Needed: 200,000 a year of the first intermediate gear in a toy's three-stage drive. It takes the motor's speed down 3:1 and passes it to a second 3:1 mesh. Distances are along its axis from the case's inner wall.

- Turns on a fixed 1.0 mm steel pin, with a trace of grease, at about 3,300 rpm both ways.
- Driven by an acetal pinion: 9 teeth, module 0.3, 20 degrees, shift +0.4, from 0 to 2.8 mm, on an axis 5.4 mm away.
- Drives an acetal wheel: 27 teeth, shift -0.4, from 2.1 to 3.6 mm, also 5.4 mm away. That wheel overlaps this gear's larger end, and a moulding stub may stand out of its near face.
- Thrust faces at 0 and 3.9 mm. The wall at 0 has a 2.45 mm land round the pin, then a groove 0.5 mm deep out to 5.7 mm.
- Torque 0.24 mN m at stall.

Both neighbours are acetal, so this gear is nylon: unlike plastics wear less on each other. It is one moulding, a 27-tooth wheel with a 9-tooth pinion on it.

The wheel is 1.3 mm wide and ends at 1.5 mm from the wall. That leaves 0.6 mm to the next wheel, so a stub on that wheel's face runs free. The pinion is 2.3 mm long and covers the next wheel's full width. Its profile is shifted out by 0.4 against undercut, and its deep roots clear that wheel's tips by 0.12 mm.

The wheel's back is sunk 0.4 mm to a web, where the part is gated; any stub turns over the groove in the wall. A 2.45 mm ring stands 0.1 mm proud and runs on the land, so the rim never rubs. End play is 0.2 mm. The 1.05 mm bore leaves 0.05 mm on the pin, and 0.5 mm of wall under the pinion's roots.

The part in CadQuery (millimetres):

```python
"""First gear. z = 0 is the back of the wheel's rim, 0.2 mm from the case's inner wall with the end play shared equally; z points away from that wall."""

import math
import cadquery as cq

GEAR_PLAY = 0.05
MODULE, SHIFT, PINION_ADDENDUM, BACKLASH, PRESSURE_ANGLE = 0.3, 0.4, 0.9, 0.06, 20
PINION_DEDENDUM = 1.4  # the pinions' round roots stay clear of the wheels' tips when the nylon has swollen
PINION_TEETH = 9
WHEEL_TEETH = 27
WHEEL_FACE = 1.5
PINION_FACE = 2.1
ROOT_ROUND = 0.08
WEB_R, WEB_SINK, GEAR_HUB_WALL, THRUST_RING = 2.75, 0.4, 0.7, 0.1  # each wheel is gated in its sunk web and runs on its hub
FIRST_WHEEL_FACE = 1.3  # narrower, to clear the stub of the second gear's gate
GEAR_PIN_D = 1


def polar(centre, radius, angle):
    return (centre[0] + radius * math.cos(math.radians(angle)), centre[1] + radius * math.sin(math.radians(angle)))


def gear_outline(teeth, shift):
    """Involute teeth, the first on +x. Pinions are shifted out, their tips topped and their roots deepened; wheels are shifted in."""
    angle = math.radians(PRESSURE_ANGLE)
    pitch = MODULE * teeth / 2
    addendum, dedendum = (PINION_ADDENDUM, PINION_DEDENDUM) if shift > 0 else (1, 1.25)
    base, root, tip = pitch * math.cos(angle), pitch + MODULE * (shift - dedendum), pitch + MODULE * (shift + addendum)
    thick = MODULE * (math.pi / 2 + 2 * shift * math.tan(angle)) - BACKLASH / 2

    def half_angle(r):
        roll = math.acos(min(base / r, 1))
        return math.degrees(thick / (2 * pitch) + math.tan(angle) - angle - math.tan(roll) + roll)

    outline = cq.Workplane("XY").moveTo(*polar((0, 0), root + ROOT_ROUND, -half_angle(root)))
    for k in range(teeth):
        middle = 360 * k / teeth
        rise, fall = ([polar((0, 0), r, middle + side * half_angle(r)) for r in (root + ROOT_ROUND, base, (base + tip) / 2, tip)] for side in (-1, 1))
        outline = (
            outline.lineTo(*rise[1])
            .threePointArc(rise[2], rise[3])
            .lineTo(*fall[3])
            .threePointArc(fall[2], fall[1])
            .lineTo(*fall[0])
            .threePointArc(polar((0, 0), root, middle + 180 / teeth), polar((0, 0), root + ROOT_ROUND, middle + 360 / teeth - half_angle(root)))
        )
    return outline.close()


bore = GEAR_PIN_D + GEAR_PLAY
mouth_size = 0.15
face = FIRST_WHEEL_FACE

wheel = gear_outline(WHEEL_TEETH, -SHIFT).extrude(face)
pinion = gear_outline(PINION_TEETH, SHIFT).extrude(WHEEL_FACE + PINION_FACE - face).translate((0, 0, face))
web = cq.Workplane("XY").circle(WEB_R).extrude(WEB_SINK)
hub = cq.Workplane("XY").workplane(offset=-THRUST_RING).circle(bore / 2 + GEAR_HUB_WALL).extrude(THRUST_RING + WEB_SINK)

result = (
    wheel.union(pinion)
    .cut(web)
    .union(hub)
    .faces("<Z")
    .workplane(origin=(0, 0, 0))
    .hole(bore)
    .faces("<Z")
    .edges(cq.selectors.RadiusNthSelector(0))
    .chamfer(mouth_size)
)
```
